- Corner plate on the outer face of a machine frame. It joins the end of a horizontal beam to the end post below and also seats a belt anchor.
- Both tubes are 50 mm square with flush faces; the beam's wall is 3 mm.
- Datum: the crossing of their centre lines. M10 through bolts sit at 0 and 102 mm along the beam, and at 55 and 105 mm down the post.
- Anchor: a steel pin, 17 mm across flats at its foot, 40 mm along the beam. An M10 screw from inside the tube pulls it against the plate.
- The belt pulls along the beam with up to 500 N, 66 mm out from the plate's outer face.
- Twelve a year, used indoors among sparks.

The belt's pull reaches the pin's foot as 500 N × 66 mm = 33 N m. The beam's 3 mm wall alone would be a springy seat for that. The plate lies under the pin and makes the clamped thickness 7.76 mm.

It is laser cut from 4.76 mm S235 and powder coated. The shape is an L with a sloping inner edge: 155 mm along each tube, 50 mm wide at the ends, with its outer edges flush with the tubes. Five 11 mm holes take the four frame bolts and the pin's screw. The pin's hole stands 40 mm from the corner bolt, which leaves 29 mm of plate between the holes and room for the bolt's 22 mm flange beside the pin.

The part in CadQuery (millimetres):

```python
"""Pin gusset. X runs along the beam and Y down the post, from where their centre lines cross."""

import cadquery as cq

PLATE = 4.76
CLEAR = {3: 3.4, 4: 4.5, 5: 5.5, 6: 6.6, 8: 9, 10: 11, 12: 13}
TUBE = 50
HALF = TUBE / 2
GUSSET_REACH, GUSSET_BOLT, POST_BOLTS = 130, 102, (55, 105)  # from where the tubes' centre lines cross
BELT_PITCH = 5
SETBACK = {-1: 0, 1: 8 * BELT_PITCH}  # the belt pin's distance along the beam from the corner, on the machine's left (-1) and right (1); this plate is the right one's

more = [(SETBACK[1], 0)]

result = (
    cq.Workplane("XY")
    .polyline([(-HALF, -HALF), (GUSSET_REACH, -HALF), (GUSSET_REACH, HALF), (HALF, GUSSET_REACH), (-HALF, GUSSET_REACH)])
    .close()
    .extrude(PLATE)
    .edges("|Z")
    .fillet(3)
    .faces(">Z")
    .workplane(origin=(0, 0, PLATE))
    .pushPoints([(0, 0), (GUSSET_BOLT, 0), *((0, y) for y in POST_BOLTS), *more])
    .hole(CLEAR[10])
)
```
